This is the fixed foot of a floor-standing welding robot, 1,200 a year: it carries 150 kg of turning arm and takes an overturning moment of 1,850 N m and a waist torque of 1,200 N m, amid spatter and dust. With the datum at floor level on the waist axis and x to the rear, it stands on four M16 anchors on a 260 mm square; the waist reducer's output, 150 mm across, sits at z = 66 on eight M12 (118 mm circle) and a pin at y = -59, with its 222 mm flange turning at z = 92 to 112 and a grease drain at y = 65. Cables enter through a 224 x 134 mm plate at x = 303, centred at z = 76 on six M5, and rise through a central sleeve with an 88 mm flange and 54 mm bore, while a 32 mm wide lug on the turntable, at radius 156 to 182 and down to z = 158, must be stopped just past ±167° from up to 169° a second. Over the drum's rim the turntable turns from z = 171.5 up. A 262 mm floor plate closes the underside at z = 9 on four M5 (244 mm circle), two cable clips hang at z = 41 on M5 at x = 86, y = ±32, and an M5 earth screw sits under the deck at x = 62, y = -66.

Drum, cable room and connector box want to be one stiff body, so I cast it in ductile iron over a single core and machine it from four sides. The drum is 306 mm across at its foot and 170 mm high, which leaves room round the turning flange.

The reducer sits in a 4 mm deep pilot on a deck 16 mm thick. The M12 heads bear from below, where a key reaches them through the open underside. At 45 kN each they hold 8×45×0.15×0.059 = 3.2 kN m by friction, against 1.2.

Overturning pulls 1,850/(2×0.26) = 3.6 kN on each of two anchors, so the corners are thickened to pads with spot-faced seats 23 mm above the floor. The rear box widens toward the plate, and a 24 mm steel pin in its roof overlaps the lug by 10 mm and meets it at ±170.6°. At a radius of 171 mm the drive pushes it with 1,200/0.171 = 7 kN. A cast stop, 28 mm wide and 32 mm deep, would bear that, but a run into it at full speed would break it. The stretched arm, some 60 kg m² at 2.95 rad/s, brings 0.5×60×2.95² = 260 J. If arm, lug and stop give 3 mm between them, that is 2×260/0.003 = 173 kN, and 173,000×13/4,180 = 540 MPa at the stop's root, where the iron yields at 320. The pin, of S235 steel, bends at 24³/6×300 = 690 N m, or 53 kN at the lug, takes up the blow in 260/690 = 0.38 rad (22°), and is then renewed. It stands 45 mm deep in a boss under the roof, which it presses with 53,000/(24×45) + 6×53,000×35.5/(24×45²) = 281 MPa at most. The pin is a piece of its own, 63 mm long, turned from hot-rolled bar, since cold-drawn bar is harder and stretches less. It slips in with retaining compound, past which a flat along its seat lets the air out, and an M8 thread in its top, 12 mm deep, draws the bent one once it is warmed. A drilled gallery under a rib leads old grease to a plug outside.

CAD program (FreeCAD, mm):

```python
"""Base."""

import math
import FreeCAD as App
import Part
from FreeCAD import Vector

X, Y, Z = Vector(1, 0, 0), Vector(0, 1, 0), Vector(0, 0, 1)
STOCK = 3  # on cast faces that are machined
LEAD = 0.5  # lead-in chamfer
DRILL_POINT = 0.6  # the length of a 118 degree point over its radius
O_RING_CORD = 2
GROOVE_DEPTH = 1.5
PITCH = {5: 0.8}
TAP_DRILL = {5: 4.2}
CLEARANCE = {6: 6.6, 12: 13.5}
COUNTERBORE = {12: 20}
PORT = 10
PORT_PITCH = 1
PORT_THREAD = 12
ZERO_SLOT = 6  # a gauge blade drops into a slot in each of two links when their axis is at zero


def seat(origin, out):
    """A place whose z points along out."""
    across = Y if abs(out.x) > 0.9 else X
    return App.Placement(origin, App.Rotation(across, out.cross(across), out, "ZXY"))


def level(z):
    return seat(Vector(0, 0, z), Z)


def polar(r, angle):
    return r * math.cos(math.radians(angle)), r * math.sin(math.radians(angle))


def circle_of(d, count, first=0):
    return [polar(d / 2, first + 360 * k / count) for k in range(count)]


def grid(width, height, x=0, y=0):
    return [(x + i * width / 2, y + j * height / 2) for i, j in ((-1, -1), (1, -1), (1, 1), (-1, 1))]


def oblong(x0, x1, y0, y1, r=0):
    return [(x0, y0, r), (x1, y0, r), (x1, y1, r), (x0, y1, r)]


def outline(corners, inset=0):
    """A wire through corners (x, y, radius), counter-clockwise, drawn in by inset."""
    spots, ends, edges = [Vector(c[0], c[1], 0) for c in corners], [], []
    for k, corner in enumerate(corners):
        come = (spots[k] - spots[k - 1]).normalize()
        go = (spots[(k + 1) % len(spots)] - spots[k]).normalize()
        turn = math.atan2(come.cross(go).z, come.dot(go))
        tip = spots[k] + Z.cross(come + go).normalize() * (inset / math.cos(turn / 2))
        r = max(corner[2] - inset * math.copysign(1, turn), 1) if len(corner) > 2 and corner[2] else 0
        if r:
            leg = r * abs(math.tan(turn / 2))
            middle = tip + (go - come).normalize() * (r / math.cos(turn / 2) - r)
            ends.append((tip - come * leg, middle, tip + go * leg))
        else:
            ends.append((tip,))
    for k, arc in enumerate(ends):
        if (arc[0] - ends[k - 1][-1]).Length > 1e-6:
            edges.append(Part.LineSegment(ends[k - 1][-1], arc[0]).toShape())
        if len(arc) > 1:
            edges.append(Part.Arc(*arc).toShape())
    return Part.Wire(edges)


def prism(corners, place, height, draft=0, edge=0, inset=0):
    """An outline raised from a place, with draft and a rounded far edge."""
    near = outline(corners, inset)
    if draft:
        far = outline(corners, inset + abs(height) * math.tan(math.radians(draft)))
        far.translate(Vector(0, 0, height))
        solid = Part.makeLoft([near, far], True, True)
    else:
        solid = Part.Face(near).extrude(Vector(0, 0, height))
    if edge:
        rim = [e for e in solid.Edges if all(abs(v.Z - height) < 1e-4 for v in e.Vertexes)]
        solid = solid.makeFillet(edge, rim)
    return solid.transformed(place.toMatrix())


def turned(profile, place=None):
    """A half section (radius, z, corner radius) revolved about the z of a place."""
    face = Part.Face(outline(profile))
    face.rotate(Vector(0, 0, 0), X, 90)
    solid = face.revolve(Vector(0, 0, 0), Z, 360)
    return solid.transformed(place.toMatrix()) if place else solid


# A pocket has its floor at the spot and clears the height above it;
# a drill, blind drill, tap, port or bore has its mouth there and goes depth down.
def pocket(spot, out, d, above):
    return Part.makeCylinder(d / 2, above, spot, out)


def drill(spot, out, d, depth):
    return Part.makeCylinder(d / 2, depth, spot, out * -1)


def blind_drill(spot, out, d, depth):
    r = d / 2
    return turned([(0, -depth - DRILL_POINT * r), (r, -depth), (r, 0), (0, 0)], seat(spot, out))


def tap(spot, out, m, depth):
    r, core, end = m / 2, TAP_DRILL[m] / 2, -depth - 2 * PITCH[m]
    return turned([(0, end), (core, end), (core, -depth), (r, -depth), (r, 0), (0, 0)], seat(spot, out))


def port(mouth, out, depth):
    r = PORT / 2
    core = r - PORT_PITCH / 2
    return turned([(0, -depth - DRILL_POINT * core), (core, -depth), (core, -PORT_THREAD), (r, -PORT_THREAD), (r, 2), (0, 2)], seat(mouth, out))


def bore(spot, out, d, depth):
    r = d / 2
    return turned([(0, -depth), (r, -depth), (r, -LEAD), (r + LEAD, 0), (0, 0)], seat(spot, out))


DOWEL_D = 8
DOWEL_LENGTH = 16
# hollow cycloidal reducer 50C with centre gear
OUTPUT_D, OUTPUT_HOLES, DOWEL_R = 150, circle_of(118, 8, 22.5), 59
DRUM_R, DRUM_TOP, DRUM_WALL = 153, 170, 14
SOLE, FOOT_TOP, FOOT_HALF, PAD_TOP = 6, 21, 155, 25
PAD_FROM, PAD_TO = 80, 165
ANCHORS, ANCHOR_HOLE = grid(260, 260), 18  # for M16 anchors
FIXTURE_HOLES = grid(142, 294)
DECK_UNDER, DECK_TOP, CELLAR_R = 50, 66, 112
BOX_END, BOX_TOP, BOX_NECK, BOX_HALF, BOX_WALL = 303, 145, 82, 117, 9
BOX_PLAN = [(100, -BOX_NECK), (185, -BOX_NECK, 45), (232, -BOX_HALF, 45), (BOX_END + 6, -BOX_HALF, 4),
            (BOX_END + 6, BOX_HALF, 4), (232, BOX_HALF, 45), (185, BOX_NECK, 45), (100, BOX_NECK)]
PANEL_Z = 76
PANEL = seat(Vector(BOX_END, 0, PANEL_Z), X)
PANEL_MOUTH = oblong(-97, 97, -52, 52, 10)
PANEL_HOLES = [*grid(208, 118), (0, -59), (0, 59)]
STOP_PLINTH, STOP_BOSS = oblong(144, 222, -26, 26, 5), oblong(120, 195, -24, 24, 20)
STOP_X, STOP_MOUTH, STOP_PIN_D, STOP_PIN_SUNK = 171, BOX_TOP + 5, 24, 45  # the waist stop is a mild steel pin, which bends under a full-speed blow and is renewed
SLEEVE_D = 60
SLEEVE_FLANGE_D = 88
SLEEVE_FLANGE = 4
CARRIER_GRIP = DECK_TOP - DECK_UNDER - 2
FLOOR_PLATE_D, FLOOR_SEAT = 262, 9
FLOOR_HOLES = circle_of(244, 4, 45)
CELLAR_BOSS = 41  # the clips hang under the deck
EARTH_SCREW = Vector(62, -66, DECK_UNDER + 1.5)  # bonds the frame to the protective conductor
DRAIN_Y, DRAIN_Z, DRAIN_D, DRAIN_RING = 65, 58.5, 8, 10

# Cast skin
top, inner, parting = DRUM_TOP + STOCK, DRUM_R - DRUM_WALL, level(SOLE)
skin = turned([(0, SOLE), (DRUM_R, SOLE), (DRUM_R - 3.5, top), (0, top)])
foot = prism(oblong(-FOOT_HALF, FOOT_HALF, -FOOT_HALF, FOOT_HALF, 30), parting, FOOT_TOP - SOLE, 2, 3)
pad = oblong(PAD_FROM, PAD_TO, PAD_FROM, PAD_TO, 24)
pad_over = prism(pad, parting, PAD_TOP - SOLE, 2, 3)
pad_under = prism(pad, parting, -SOLE - STOCK, 2)
pads = [p.rotated(Vector(0, 0, 0), Z, angle) for p in (pad_over, pad_under) for angle in (0, 90, 180, 270)]
box = prism(BOX_PLAN, parting, BOX_TOP - SOLE, 1.2, 1)
plinth = prism(STOP_PLINTH, level(BOX_TOP - 2), 7, 8)
for body in (foot, *pads, box, plinth):
    skin = skin.fuse(body).removeSplitter()
skin = skin.cut(turned([(0, DECK_TOP + 7), (84, DECK_TOP + 7), (88, DECK_TOP - 2, 3), (inner - 5, DECK_TOP - 2, 8),
                        (inner - 1, top + 1), (0, top + 1)]))
rib = prism(oblong(-11, 11, 80, inner + 5), level(DECK_TOP - 4), 7, 10)  # rib over the grease gallery
skin = skin.fuse(rib).removeSplitter()

# The cellar under the deck, the cable way and the connector box
room = prism(BOX_PLAN, level(SOLE + BOX_WALL), BOX_TOP - SOLE - 2 * BOX_WALL, inset=BOX_WALL + 2)
room = room.common(prism(oblong(DRUM_R - 2, BOX_END - 14, SOLE + BOX_WALL + 0.5, BOX_TOP - BOX_WALL - 0.5, 6),
                         seat(Vector(0, 150, 0), Y * -1), 300))
mouth = prism(PANEL_MOUTH, seat(Vector(BOX_END - 20, 0, PANEL_Z), X), 40)
cable_way = prism(oblong(-56, 56, SOLE + BOX_WALL + 1, DECK_UNDER - 1, 6), seat(Vector(60, 0, 0), X), 110)
cellar = turned([(0, -10), (CELLAR_R, -10), (CELLAR_R, FOOT_TOP + 3, 4), (DRUM_R - 17, FOOT_TOP + 3, 8),
                 (DRUM_R - 17, DECK_UNDER, 8), (SLEEVE_D / 2, DECK_UNDER, 8), (SLEEVE_D / 2 - 1, DECK_TOP + 20), (0, DECK_TOP + 20)])
for body in (mouth, cable_way, cellar):
    room = room.fuse(body).removeSplitter()
room = room.cut(prism(oblong(77, 95, -42, 42, 8), level(DECK_UNDER + 1), CELLAR_BOSS - STOCK - DECK_UNDER - 1, 4))
room = room.cut(prism(STOP_BOSS, level(BOX_TOP - 8), STOP_MOUTH - STOP_PIN_SUNK - 7 - BOX_TOP + 8, 3))  # boss round the stop pin, with a floor of 7

# Machined from below
DOWN = Z * -1
cuts = [pocket(Vector(x * 0.94, y * 0.94, 0), DOWN, 118, STOCK + 1) for x, y in ANCHORS]  # feet
cuts.append(pocket(Vector(0, 0, FLOOR_SEAT), DOWN, FLOOR_PLATE_D + 2, FLOOR_SEAT + STOCK))  # floor plate recess
cuts.append(prism(oblong(71, 101, -47, 47, 11), level(CELLAR_BOSS), -STOCK - 1))  # clip seats
for y in (-122, 122):  # locating faces
    cuts.append(prism(oblong(-PAD_TO - 24, 2 - PAD_TO, y - 44, y + 44, 11), level(PAD_TOP), -PAD_TOP - 1))
for x, y in OUTPUT_HOLES:  # carrier screws
    spot = Vector(x, y, DECK_TOP - CARRIER_GRIP)
    cuts.append(pocket(spot, DOWN, COUNTERBORE[12], 6))
    cuts.append(drill(spot, DOWN, CLEARANCE[12], CARRIER_GRIP + 0.5))
cuts.append(pocket(EARTH_SCREW + Vector(-9, -6, 0), DOWN, 38, 4))  # bare land for the earth lug
cuts.append(tap(EARTH_SCREW, DOWN, 5, 8.5))
cuts += [tap(Vector(x, y, FLOOR_SEAT), DOWN, 5, 10) for x, y in FLOOR_HOLES]
cuts += [tap(Vector(86, y, CELLAR_BOSS), DOWN, 5, 8) for y in (-32, 32)]  # clip screws

# Machined from above
drain = Vector(0, DRAIN_Y, DECK_TOP)
cuts += [
    pocket(Vector(0, 0, DRUM_TOP), Z, 2 * DRUM_R, STOCK + 1),  # drum rim
    pocket(Vector(0, 0, DECK_TOP + 4), Z, 180, STOCK + 1),  # deck boss
    bore(Vector(0, 0, DECK_TOP + 4), Z, OUTPUT_D, 4),  # carrier pilot
    bore(Vector(0, 0, DECK_TOP), Z, SLEEVE_FLANGE_D, SLEEVE_FLANGE),  # sleeve recess
    drill(Vector(0, -DOWEL_R, DECK_TOP), Z, DOWEL_D, DOWEL_LENGTH / 2 + 1),  # dowel hole
    pocket(drain - Z * GROOVE_DEPTH, Z, DRAIN_RING + 2 * O_RING_CORD, GROOVE_DEPTH + 0.5),  # O-ring recess
    blind_drill(drain, Z, DRAIN_D, 6),  # grease drain
    prism(oblong(-4 - DRUM_R, 8 - DRUM_R, -ZERO_SLOT / 2, ZERO_SLOT / 2, ZERO_SLOT / 2), level(DRUM_TOP - 10), 10),  # zero slot
    bore(Vector(STOP_X, 0, STOP_MOUTH), Z, STOP_PIN_D, STOP_PIN_SUNK),  # stop pin seat, H7
]
for x, y in ANCHORS:
    cuts.append(pocket(Vector(x, y, PAD_TOP - 2), Z, 34, 3))
    cuts.append(drill(Vector(x, y, 0), DOWN, ANCHOR_HOLE, PAD_TOP + 1))

# Machined from the sides
cuts.append(prism(oblong(-120, 120, -72, 72), PANEL, 7))  # panel face
cuts += [tap(Vector(BOX_END, x, PANEL_Z + y), X, 5, 10) for x, y in PANEL_HOLES]
cuts.append(port(Vector(0, DRUM_R - 1, DRAIN_Z), Y, DRUM_R - 1 - DRAIN_Y))  # waist grease outlet

base = skin.cut(room).removeSplitter()
base = base.cut(cuts).removeSplitter()
base = base.cut([Part.makeCylinder(CLEARANCE[6] / 2, 200, Vector(x, y, -10)) for x, y in FIXTURE_HOLES])

result = base
Part.show(result)
```
